I need one spur gear for two places in our competition robot; four a year.

In the lift, two parallel 12 mm hexagon shafts each carry this gear. It meshes with a 12-tooth, module 1.25 steel pinion, 10 mm wide, on a motor, and with its twin on the other shaft. Each shaft also carries a belt pulley that moves 120 mm of belt a turn. The shafts lie 25 mm above the floor pan, with 22 mm of length free beside the pulley. Each motor gives 0.8 N m steadily, 2.3 N m at its limit, and 6000 rpm free. Together they must lift 200 N steadily, with 10 % lost, and run the belt at 3.5 m/s free.

In the claw, a pair makes two such shafts turn oppositely at equal speed. Their bearing flanges, 30.5 mm across, must fit side by side. Shaft spacings follow from your gear. It runs open and greased.

The lift sets the tooth count. The pulley's pitch radius is 19.1 mm, so 200 N needs at least 32 teeth against the 12-tooth pinion, and 3.5 m/s allows at most 41. The pan allows a tip radius under 25 mm. I take 36 teeth: 3:1, 226 N, 4 m/s free and a tip radius of 23.75 mm.

Twins then run at 45 mm centres, which leaves plenty between the claw's bearing flanges.

The face is 10 mm wide, like the pinion's. At the motor's limit the tooth carries 2.3 N m / 7.5 mm = 307 N, or about 65 MPa at its root. Aluminium 7075 takes that easily and saves weight on the claw. Against a steel pinion its flanks would wear, so they are hard-anodised.

The blank is turned, the hexagon broached to 12.1 mm so that it slides on the bar, and the teeth hobbed 0.15 mm thin, for backlash. I leave the disc solid.

The model, in CadQuery:

```python
"""Gear 36T."""

from math import acos, cos, degrees, pi, radians, sin, tan
import cadquery as cq

HEX_BORE = 12.1
FINE = 1.25
PRESSURE_ANGLE = 20
BACKLASH = 0.15
GEAR_W = 10


def polar(radius, angle):
    return radius * cos(radians(angle)), radius * sin(radians(angle))


def half_tooth(teeth, module, radius, backlash=BACKLASH):
    """Half the angle that an involute tooth takes at that radius, in degrees."""
    involute = lambda a: tan(a) - a
    base = module * teeth / 2 * cos(radians(PRESSURE_ANGLE))
    return degrees((pi * module / 2 - backlash) / (module * teeth) + involute(radians(PRESSURE_ANGLE)) - involute(acos(min(base / radius, 1))))


def gear_outline(teeth, module=FINE):
    """A spur gear's outline, with a tooth on +x."""
    pitch = module * teeth / 2
    root, tip = pitch - 1.25 * module, pitch + module
    foot = max(root, pitch * cos(radians(PRESSURE_ANGLE)))
    flank = [(r, half_tooth(teeth, module, r)) for r in (foot, (foot + tip) / 2, tip)]
    low = flank[0][1]
    wire = cq.Workplane("XY").moveTo(*polar(root, -low))
    for k in range(teeth):
        a = 360 * k / teeth
        rise = [polar(r, a - w) for r, w in flank]
        fall = [polar(r, a + w) for r, w in reversed(flank)]
        if k > 0:
            wire = wire.lineTo(*polar(root, a - low))
        if foot > root:
            wire = wire.lineTo(*rise[0])
        wire = wire.threePointArc(rise[1], rise[2]).lineTo(*fall[0]).threePointArc(fall[1], fall[2])
        if foot > root:
            wire = wire.lineTo(*polar(root, a + low))
    return wire.close()


def hex_gear(teeth, module=FINE):
    bore = cq.Workplane("XY").polygon(6, HEX_BORE / cos(radians(30))).extrude(GEAR_W)
    return gear_outline(teeth, module).extrude(GEAR_W).cut(bore)


result = hex_gear(36)
```
